- Holds twelve sealed cable sockets over a rover's closed roof, so that leads unplug from above the deck.
- Datum: middle of the face on the roof; x along the row, z up.
- Sockets: M12 x 1 thread 8 long, flange 16 across, tail 9 across and 27 long. They stand 18 apart from x = -99 to 99.
- Each plug's release sleeve begins 6 above the socket's seat, and fingers must grip it above the deck.
- The deck's top is at z = 26. Its slot is open from x = -125 to 215 and y = -13 to 13.
- The roof is 3 thick, with a 12 mm hole under each socket for its tail, and M5 screws from below at x = ±114.
- Load: plugs pulled by hand. Rain reaches it, and none may pass into the hull.
- Yearly need: 3.

The sleeves have to clear the deck, so the seats must lie at least 20 mm above the roof. I make the bar 22 high, and the sleeves begin 2 mm above the deck.

Flat bar isn't stocked at 20 x 22, so a piece of 25 x 20 in 6061 is sawn to 240 mm, milled from 25 down to 22, drilled and tapped. At 20 mm wide it leaves 3 mm to the slot on each side, and 4 mm of metal beside each M12 thread. An 11 mm hole runs right through for the socket's tail, and its upper 10 mm are tapped.

The two M5 holes enter from below and end blind at about 12 mm, so no water can follow a screw through. The flat underside is bedded on the roof in sealant. Black paint protects the outside.

CAD program (build123d, mm):

```python
"""Socket bar."""

from typing import NamedTuple
from build123d import *

SOCKET_D = 12
SOCKET_PITCH = 18
ROOF_SOCKETS = {  # the roof is closed under the slot, and each lead plugs into a sealed socket there, so many pitches from the rover's middle, which lies at x = 45
    "reader": -8, "camera": -7, "air": -6, "aerial -1": -5, "aerial 1": -4, "lidar data": -3, "slide motor": -2, "limits": -1, "arm data": 0, "arm power": 1, "lidar power": 2, "antenna": 3,
}
SOCKET_BAR, SOCKET_BAR_X, SOCKET_BAR_FIX = (240, 20, 22), -45, 114
PITCH = {2: 0.4, 2.5: 0.45, 3: 0.5, 4: 0.7, 5: 0.8, 6: 1, 6.35: 1.27, 8: 1.25, 12: 1, 22: 1, 24: 0.5, 28: 0.5}  # fine from M12 on
CORE = {2: 1.6, 2.5: 2.05, 3: 2.5, 4: 3.3, 5: 4.2, 6: 5, 6.35: 5.1, 8: 6.8, 12: 11}
Z = Vector(0, 0, 1)
CUT, SIDES = Mode.SUBTRACT, (-1, 1)


def facing(at, z_dir, x_dir=None):
    return Location(Plane(origin=at, x_dir=x_dir, z_dir=z_dir))


def outline(points, plane=Plane.XY):
    """A face in that plane; a corner with a third number is rounded by so much."""
    with BuildSketch() as sketch:
        with BuildLine():
            Polyline(*[p[:2] for p in points], close=True)
        make_face()
        for p in points:
            if len(p) == 3:
                fillet(sketch.vertices().sort_by_distance((*p[:2], 0))[0], p[2])
    return sketch.face().moved(Location(plane))


def prism(points, plane, start, end, mode=Mode.ADD):
    extrude(outline(points, plane.offset(start)), end - start, dir=plane.z_dir, mode=mode)


class Bore(NamedTuple):
    at: tuple
    along: Vector
    d: float
    depth: float
    thread: bool = False
    blind: bool = False
    sink: float = 0

    @property
    def drilled(self):
        """How deep the tap drill's full diameter goes."""
        return round(self.depth + 1.6 * PITCH[self.d], 1)


def tapped(at, along, size, depth, blind=True):
    return Bore(tuple(at), along, size, depth, True, blind)


def drill(bores):
    """Cuts plain, countersunk and tapped holes; a blind one ends in the drill's point."""
    tools = []
    for b in bores:
        r = b.d / 2
        mouth = [(0, 0.5), (b.sink / 2, 0.5), (b.sink / 2, 0), (r, r - b.sink / 2)] if b.sink else [(0, 0), (r, 0)]
        end = [(0, -b.depth - 0.3 * b.d * b.blind)]
        if b.blind and b.thread:
            end = [(CORE[b.d] / 2, -b.depth), (CORE[b.d] / 2, -b.drilled), (0, -b.drilled - 0.3 * CORE[b.d])]
        section = Face(Wire.make_polygon([(x, 0, z) for x, z in mouth + [(r, -b.depth)] + end]))
        tools.append(Solid.revolve(section, 360, Axis.Z).moved(facing(b.at, -b.along)))
    add(tools, mode=CUT)


def oblong(length, width, r=0):
    return [(i * length / 2, j * width / 2, r)[: 3 if r else 2] for i, j in ((-1, -1), (1, -1), (1, 1), (-1, 1))]


SOCKET_SEATS = [tapped((k * SOCKET_PITCH - SOCKET_BAR_X, 0, SOCKET_BAR[2]), -Z, SOCKET_D, 10, False) for k in ROOF_SOCKETS.values()]
SOCKET_WAYS = [Bore(b.at, -Z, CORE[SOCKET_D], SOCKET_BAR[2]) for b in SOCKET_SEATS]
SOCKET_BAR_BORES = [tapped((i * SOCKET_BAR_FIX, 0, 0), Z, 5, 11) for i in SIDES]
points = oblong(*SOCKET_BAR[:2])
t = SOCKET_BAR[2]
bores = SOCKET_WAYS + SOCKET_SEATS + SOCKET_BAR_BORES

with BuildPart() as part:
    prism(points, Plane.XY, 0, t)
    drill(bores)

result = part.part
```
